- Stiffener under the flat roof of a generator set's canopy. The roof is 2 mm steel sheet.
- Datum: the roof's underside and its centre line. The sheet is flat to 697 mm on each side, where its bends begin.
- Foam panels, 25 mm thick, are glued under the roof. The bow goes between two of them, where at least 80 mm is free.
- At one of the four places a lagged exhaust pipe crosses below, with its top 53 mm under the sheet.
- Worst load: a fitter on the roof, 1,500 N, taken at the middle of one bow.
- Warm, moving air below; rain only above the sheet.
- Yearly need: 480.

The bow has to stiffen thin sheet within 53 mm of height. It is a channel of 2 mm S355MC, laser-cut and folded, 60 mm wide and 48 mm deep, which leaves 5 mm over the pipe's lagging. Its back lies against the roof and its legs point down, so a spot-welding electrode can reach the back from below.

At 1,380 mm long it stops about 7 mm short of each roof bend. Its 60 mm width fits the 80 mm gap between foam panels.

The fitter is the hard case. 1,500 × 1,380 / 4 = 518 N m, on about 2,290 mm³, gives 226 MPa if the bow works alone. Common DC01 sheet is only sure of 140 MPa. The welded roof sheet will take a share, but even 200 mm of its width only raises the section to about 2,900 mm³, which leaves 178 MPa. So DC01 is too weak for the fitter, and the bow is of S355MC: with a yield of 355 MPa it bears the 226 MPa alone. The roof still needs a load test. If it keeps a dent, the bow needs thicker sheet, since only 5 mm is left for a deeper one.

The model, in build123d:

```python
"""Roof bow, of S355MC sheet."""

import math
from build123d import *

T = 2
RIDGE_Y = 700
BOW_W, BOW_H, BOW_L = 60, 48, 2 * RIDGE_Y - 20
WAY = {"x": Vector(1, 0, 0), "y": Vector(0, 1, 0), "z": Vector(0, 0, 1)}
X, Y, Z = WAY.values()


def rounded(points, radii, closed):
    """The lines and arcs through corners with these radii."""
    corners = []
    for k, (p, r) in enumerate(zip(points, radii)):
        if r:
            a, b = (points[k - 1] - p).normalized(), (points[(k + 1) % len(points)] - p).normalized()
            half = math.radians(a.get_angle(b)) / 2
            corners.append([p + a * (r / math.tan(half)), p + (a + b).normalized() * (r / math.sin(half) - r), p + b * (r / math.tan(half))])
        else:
            corners.append([p])
    edges = []
    for corner, following in zip(corners, corners[1:] + corners[:closed]):
        if len(corner) == 3:
            edges.append(Edge.make_three_point_arc(*corner))
        if (following[0] - corner[-1]).length > 1e-6:
            edges.append(Edge.make_line(corner[-1], following[0]))
    return Wire(edges)


def outline(corners):
    """A sketch inside corners (u, v) or (u, v, radius)."""
    return Face(rounded([Vector(c[:2]) for c in corners], [c[2] if len(c) > 2 else 0 for c in corners], True))


def folded(path, t=T, r=T):
    """The section of a folded sheet that lies to the left of path; r, or a corner's third number, is the inside radius."""
    points = [Vector(p[:2]) for p in path]
    lefts = [Z.cross(b - a).normalized() for a, b in zip(points, points[1:])]
    face, back = [], []
    for given, p, a, b in zip(path, points, lefts[:1] + lefts, lefts + lefts[-1:]):
        turn, inside = a.cross(b).Z, given[2] if len(given) > 2 else r
        q = p + (a + b) * (t / (1 + a.dot(b)))
        face.append((p.X, p.Y, inside + t * (turn > 0) if abs(turn) > 1e-9 else 0))
        back.append((q.X, q.Y, inside + t * (turn < 0) if abs(turn) > 1e-9 else 0))
    return outline(face + back[::-1])


def channel(w, h, t, r):
    """A channel with its back on v = 0 and its legs toward +v, or toward -v if h is negative."""
    path = [(-w / 2, h), (-w / 2, 0), (w / 2, 0), (w / 2, h)]
    return folded(path if h > 0 else path[::-1], t, r)


def prism(sketch, axis, start, end, mode=Mode.ADD, at=Location()):
    """Extrudes a sketch, or several, along an axis. Their u, v are y, z along x; x, z along y; x, y along z."""
    plane = {"x": Plane.YZ.offset(start), "y": Plane.XZ.offset(-start), "z": Plane.XY.offset(start)}[axis]
    faces = [at * plane.location * face for face in (sketch if isinstance(sketch, list) else [sketch])]
    extrude(faces, end - start, dir=way_of(at, WAY[axis]), mode=mode)


def way_of(place, way=Z):
    return (place * Pos(way)).position - place.position


with BuildPart() as bow:
    prism(channel(BOW_W, -BOW_H, T, T), "y", -BOW_L / 2, BOW_L / 2)

result = bow.part
```
